This part holds a small desktop robot arm to a bench, using the customer's M4 screws, inside an area of 120 x 90 mm. On top it carries the arm's lowest bracket, whose flat floor measures 41.5 mm along the 120 mm direction and 25.5 mm across it; four M3 screws join them at ±10.5 mm along and ±7 mm across from the centre of the area, and their nuts and screw ends need 6 mm below the seat and access for a spanner. The stretched arm tips it with up to 1.2 N m in any direction, indoors on a school bench, and 2,000 are needed a year.

The tipping moment is far more than the arm's weight can balance on this area, so the part is a bridge with feet that are screwed down. It is laser-cut from 1.5 mm stainless 304, bent four times into a hat and powder coated; 2,000 a year does not call for a die.

The top is 54 x 41 mm, so the bracket's floor sits on flat metal between the bends. It stands 20 mm high and is open at both sides, which lets a spanner reach the nuts.

The feet spread to 107 x 76 mm. Across the narrow way, each far screw pulls 1.2 N m / (2 × 63.5 mm) = 9.4 N. With 17 mm of lever to the hat's wall that is about 20 MPa in the foot. The slots are drawn 10.5 x 4.5 mm and come out 10.25 mm long, as the strip between the feet fills their inner ends by 0.25 mm. They take M4 screws and forgive bench holes that are up to 3 mm out across the narrow way, but only 0.25 mm along the base, so the holes should be marked through the slots.

CAD program (build123d, mm):

```python
"""Base."""

from math import hypot
from build123d import *

SHAFT_OFFSET = 10.5  # half the spacing of the bracket's screws along the base
HORN_CIRCLE = 14
BASE_T, BASE_R, HAT_L, HAT_W, HAT_H, BASE_HOLE = 1.5, 1.5, 54, 41, 20, 3.4
BASE_L, BASE_W, PAD_L, PAD_W, PAD_R = 107, 76, 18, 26.5, 5
HEEL_W, HEEL_END, HEEL_R = 57, 46.5, 8
SLOT_L, SLOT_W, SLOT_X, SLOT_Y = 10.5, 4.5, 25.5, 44
BASE_HOLES = [(x * HORN_CIRCLE / 2, y * SHAFT_OFFSET) for x in (1, -1) for y in (1, -1)]


def round_corners(sketch, corners, radius):
    """Fillets the corners of the sketch being drawn that lie at the given points."""
    fillet([v for v in sketch.vertices() if any(hypot(v.X - x, v.Y - y) < 0.01 for x, y in corners)], radius)


def both_sides(points):
    return [*points, *[(-x, y) for x, y in reversed(points)]]


def bent_section(path, thickness, radius):
    """The section of a sheet with square bends; path runs along its middle."""
    with BuildSketch() as section:
        with BuildLine():
            FilletPolyline(*path, radius=radius + thickness / 2)
        trace(line_width=thickness)
    return section.sketch


def base_foot():
    """One end of the base: a heel with two pads, slotted for M4 bench screws."""
    heel_start = HAT_L / 2 + BASE_R + 0.5
    with BuildSketch() as foot:
        Polygon(*both_sides([(HEEL_W / 2, heel_start), (HEEL_W / 2, HEEL_END)]), align=None)
        round_corners(foot, both_sides([(HEEL_W / 2, heel_start)]), HEEL_R)
        with Locations(*both_sides([((BASE_W - PAD_W) / 2, (BASE_L - PAD_L) / 2)])):
            RectangleRounded(PAD_W, PAD_L, PAD_R)
        with Locations(*both_sides([(SLOT_X, SLOT_Y)])):
            SlotOverall(SLOT_L, SLOT_W, mode=Mode.SUBTRACT)
    return foot.sketch


def base_plan(stretch=0):
    """The base seen from above; stretch moves the feet apart, as they lie in the blank."""
    with BuildSketch() as plan:
        with Locations((0, stretch)):
            add(base_foot())
        mirror(about=Plane.XZ)
        Rectangle(HAT_W, 2 * (HEEL_END + stretch))
        with Locations(*BASE_HOLES):
            Circle(BASE_HOLE / 2, mode=Mode.SUBTRACT)
    return plan.sketch


wall, low, high = (HAT_L - BASE_T) / 2, BASE_T / 2, HAT_H - BASE_T / 2
with BuildPart() as base:
    with BuildSketch(Plane.YZ):
        add(bent_section(both_sides([(BASE_L / 2 + 1, low), (wall, low), (wall, high)]), BASE_T, BASE_R))
    extrude(amount=BASE_W, both=True)
    extrude(base_plan(), amount=HAT_H, mode=Mode.INTERSECT)

result = base.part
```
